A thin bursting disc in the upright end of an outdoor switch tank needs protection from rain and knocks, without blocking its vent.

- Datum: the front face of the ring that clamps the disc. The ring is 124 mm across with a 60 mm opening, and the tank's end lies 10.15 mm behind its face.
- The disc lies 6 mm behind the datum. It is scored crosswise and opens outward in four petals, each about 30 mm long.
- Three spacers, 9.5 mm long, stand on the ring on a 106 mm circle, 120° apart. M5 screws pass through them.
- A filling valve's cap begins 113 mm from the axis.
- When the disc opens, at up to 0.44 MPa, the jet strikes the cover with about 0.44 x 2,827 mm² = 1.2 kN. The cover must stay on and must not throw the gas straight out.
- The way past the cover's edge must be no tighter than the gap at the opening, which the spacers set.
- Very heavy pollution, -25 to +40 °C.
- Quantity: 500 a year.

I make a shallow round cap whose rim turns back toward the tank. It reaches 3 mm behind the clamping ring's face, so rain from the side meets the rim first. An escaping jet strikes the flat, is turned back against the tank's end and spreads sideways.

The petals need 30 mm to swing open. On spacers of 9.5 mm, the flat is only 6 + 9.5 = 15.5 mm in front of the disc, so they strike it half open and obstruct the vent. I therefore ask the spacers' designer for a length of 26 mm, which puts the flat 32 mm in front of the disc, and draw the cap to suit. It must not be made before that length is settled: its rim reaches 30.5 - 1.5 = 29 mm behind the flat's inner face, but on spacers of 9.5 mm the tank's end is only 9.5 + 10.15 = 19.65 mm behind it, so the cap would not fit. The spacers then need M5 x 35 screws on 2 mm washers. These reach 35 - 2 - 1.5 - 26 = 5.5 mm into the ring and end 0.5 mm short of the disc.

Round the opening, the upright petals leave a gap of about π x 60 x 26 - π x 24² = 3,090 mm². That is more than the opening's 2,827 mm², but the gas has to turn back on its way out, so venting must be tested. The rim must not tighten the gap, and this sets the cap's size. At 142 mm across, it leaves 7.5 mm round the ring, or 3,100 mm². At 26 + 3 + 1.5 = 30.5 mm deep, it ends 7 mm short of the tank's end, again about 3,100 mm².

The cap is spun from 1.5 mm stainless sheet: it is round, and 500 a year do not call for a press tool. Three 5.5 mm holes are drilled afterwards. Each screw holds about 400 N of the jet.

CAD program (CadQuery, mm):

```python
"""Relief cover. The origin lies in the flat's inner face, which rests on the spacers; z points toward the tank."""

import cadquery as cq

RELIEF_CIRCLE = 106
COVER_POSTS = (RELIEF_CIRCLE / 2, 90, 360, 3)
COVER_D, COVER_DEPTH, COVER_T, COVER_BEND = 142, 30.5, 1.5, 3  # the depth suits spacers of 26, which let the disc's petals open

r, t = COVER_D / 2, COVER_T
cover = (
    cq.Workplane("XY", origin=(0, 0, -t))
    .circle(r)
    .extrude(COVER_DEPTH)
    .faces("<Z")
    .edges()
    .fillet(COVER_BEND + t)
    .faces(">Z")
    .shell(-t)
)
holes = cq.Workplane("XY").polarArray(*COVER_POSTS).circle(2.75).extrude(COVER_DEPTH, both=True)

result = cover.cut(holes)
```
